- Two lengths of 40 x 80 aluminium profile butt end to end to make a 3.03 m beam of 11 kg. This part keeps them in line; two are used at each joint, one in the bottom slot and one in a side slot.
- The slot, measured from the profile's face: mouth 8.5 wide through lips 4.5 thick; then 20 wide down to 7 deep; then narrowing evenly to 9.6 at its floor, 12.2 deep.
- Nothing may stand out of the slot, because the beam's underside lies on the machine bed or the stands, and brackets are screwed to the same side face.
- Worst load: on test stands the joint lies in the middle of a free span of 2.3 m with 300 N/m of beam, rail and loaded pallets, which bends it with 300 x 2.3²/8 = 200 N m. In use the joint lies on the machine bed, held by a foot on the beam's outer face.
- It must slide in from an open end and be tightened through the mouth.
- Dry hall. 80 a year.

A flat steel bar inside the slot needs no machining of the profile. I saw it from 12 x 6 S235. Lying under the lips, its far face is 10.5 deep, where the slot is still 13 wide, so it slides with 0.5 mm at each flank.

Fourteen M6 threads run through it at 30 mm pitch, seven on each side of the joint. Set screws 12 mm long push on the slot's floor and press the bar up against the lips. They end 0.2 mm below the face. The bar is 408 mm long, about 204 in each profile, so it guides direction as well as height.

With the bottom bar about 70 mm from the top edge, 200 N m pulls it with 2.9 kN, or about 410 N of friction for each of the seven screws. Through a threaded hole 6 x 6 mm of steel remains, so the stress is 80 MPa.

The model, in CadQuery:

```python
"""Splice bar. The face that bears on the lips is z = 0, 4.5 mm deep in the slot; the joint is at x = 0."""

import cadquery as cq

STRIP_W = 12
STRIP_T = 6
STRIP_END = 9
SPLICE_SCREWS = range(-195, 196, 30)

threads = SPLICE_SCREWS

bar = (
    cq.Workplane("XY")
    .rect(2 * (threads[-1] + STRIP_END), STRIP_W)
    .extrude(-STRIP_T)
    .faces(">Z")
    .workplane(origin=(0, 0, 0))
    .pushPoints([(x, 0) for x in threads])
    .hole(6)
)

result = bar
```
